Please design the rail over the doorway of a press cabinet. It also holds up the front of the bench on which the press stands. Measure from the middle of its length, at the lower front edge.

- Posts: 40 mm square, 520 mm apart, front faces flush with the rail.
- Bench plate: 40 mm above the datum.
- Two bearers: they meet the rail 40 mm behind its front, at x ±153. Allow for one bearer carrying the press's whole 2,700 N and passing half of it, 1,350 N, to this rail.
- Two doors of about 2 kg: M6 pivots from below at x ±244, 10 mm back.
- Two catches at x ±35 and two door switches at x ±85, 28 mm back, each with two M3 screws 35 mm apart.

Pads 6 mm thick are available to back the pivots. Indoor use, 50 a year.

The rail is a beam between two posts with a row of threads in its underside. Square tube does both jobs: S235, 40 × 40 × 3 mm, sawn to 520 mm and welded in. It matches the posts, so the front stays flush and the bench plate lies level.

The worst load is 1,350 N, 107 mm from one post. Taken as simply supported, that gives 1,350 × 107 × 413 / 520 = 115 N·m, or about 24 MPa on 4,860 mm³.

The eight M3 threads for catches and switches go straight into the 3 mm wall, which holds six turns. The same wall would give an M6 pivot only three turns. The pivot holes are therefore tapped after the pads are welded in, through wall and pad together, for 9 mm of thread. Tapped together, the two share one unbroken thread. The threads are masked during powder coating.

The part in FreeCAD (millimetres):

```python
"""Lintel rail. The origin is the tube's centre, 20 mm behind and 20 mm above the brief's datum; the front faces -y."""

import FreeCAD as App
import Part
from FreeCAD import Vector

SIDES = (1, -1)  # right, then left
CAB_W = 600
TUBE = 40
TUBE_WALL = 3
TUBE_R = 4
OPENING_W = CAB_W - 2 * TUBE
PIVOT_X = 244
PIVOT_IN = 10
CATCH_X, DOOR_SWITCH_X, CATCH_IN, CATCH_HOLES = 35, 85, 28, 35

CATCH_EARS = [s * CATCH_HOLES / 2 for s in SIDES]
PIVOT_HOLES = [(s * PIVOT_X, PIVOT_IN - TUBE / 2) for s in SIDES]
LINTEL_HOLES = [(s * x + ear, CATCH_IN - TUBE / 2) for s in SIDES for x in (CATCH_X, DOOR_SWITCH_X) for ear in CATCH_EARS]


def drills(points, d):
    """Cutters through the bottom wall, 1 mm longer at each end."""
    return [Part.makeCylinder(d / 2, TUBE_WALL + 2, Vector(x, y, -TUBE / 2 - 1)) for x, y in points]


def rounded(length, w, h, r):
    """A bar along x, centred on the origin, with its long edges rounded."""
    bar = Part.makeBox(length, w, h, Vector(-length / 2, -w / 2, -h / 2))
    return bar.makeFillet(r, [e for e in bar.Edges if e.BoundBox.XLength > length / 2])


def tube(length, w=TUBE, h=TUBE, wall=TUBE_WALL, r=TUBE_R):
    outside = rounded(length, w, h, r)
    inside = rounded(length, w - 2 * wall, h - 2 * wall, r - wall)
    return outside.cut(inside)


result = tube(OPENING_W).cut(drills(PIVOT_HOLES, 6) + drills(LINTEL_HOLES, 3))
Part.show(result)
```
